The lower edge of a robot's thin rear panel needs a stiff outer strip, which also gives a small camera a firm seat. Positions are in mm from the centre of the panel's round charging cap, right and up positive.

- Panel behind: 2 mm sheet, 318 wide, lower edge at −84.
- M5 screws into the chassis, through strip and panel: (±70, −71).
- Camera: foot 58 × 22 centred at (112, −71); M5 screws at 90 and 134.
- Charging cap: Ø130 skirt, with a Ø142 finger rim 18 off the panel; pulled straight off by hand.
- Cover sides at ±163; hitch bracket's top at −88.
- Cover's foam seal: 6 wide inside each cover side, pressed on the panel's outer face from −20 up.
- Loads: screw clamping and field vibration only.
- Outdoors, hosed down; 60 a year.

A flat strip is enough, because the load is clamping. I cut it by laser from 3 mm 5052 aluminium, stiffer than the 2 mm panel it presses on, and powder coat it.

It is 318 mm wide, matching the panel, and leaves 4 mm to the cover on each side. It runs from −86 to −24, where it ends 4 mm below the cover's foam seal. The lower edge clears the hitch bracket by 2 mm, and the bottom corners are cut off at 12 mm.

The cap would overlap a plain rectangle, so a 132 mm circle is cut from the top edge, 1 mm clear of the cap's skirt all round. That leaves 20 mm of metal below the cap, so both halves stay one piece and line up on the same screws. The cap's rim stands 15 mm in front of the strip, which leaves room for fingers behind it.

The camera's foot lies wholly on the strip. Its two 5.5 mm holes, and the two at ±70, let the screws reach the chassis.

The model, in FreeCAD:

```python
"""Sill."""

import FreeCAD as App
import Part
from FreeCAD import Vector

SIDES = (-1, 1)
SHEET = 3
CLEAR = {3: 3.4, 4: 4.5, 5: 5.5, 6: 6.6, 8: 9, 10: 11, 12: 13}
TUB_X = 163
END_SCREW_X = 70
END_SCREW_Z = 305
COVER_LOW = 290
SILL_TOP = 352
CAP_Z = 376
CAP_SKIRT_D = 130
HITCH_SENSOR = (112, END_SCREW_Z)
SENSOR_SCREWS = 22


def mirrored(points):
    """The whole outline from its right half."""
    return [*points, *[(-x, y) for x, y in points[::-1]]]


def circles(d, points):
    """Cylinders that cut holes in the sheet."""
    return [Part.makeCylinder(d / 2, SHEET, Vector(x, y, 0)) for x, y in points]


SENSOR_HOLES = [(HITCH_SENSOR[0] + s * SENSOR_SCREWS, HITCH_SENSOR[1]) for s in SIDES]

x = TUB_X - 4
outline = [Vector(px, py, 0) for px, py in mirrored([(x - 12, COVER_LOW - CAP_Z), (x, COVER_LOW + 12 - CAP_Z), (x, SILL_TOP - CAP_Z)])]
sill = Part.Face(Part.makePolygon(outline + outline[:1])).extrude(Vector(0, 0, SHEET))
sill = sill.cut(circles(CAP_SKIRT_D + 2, [(0, 0)]))
sill = sill.cut(circles(CLEAR[5], [(s * END_SCREW_X, END_SCREW_Z - CAP_Z) for s in SIDES] + [(hx, z - CAP_Z) for hx, z in SENSOR_HOLES]))

result = sill
Part.show(result)
```
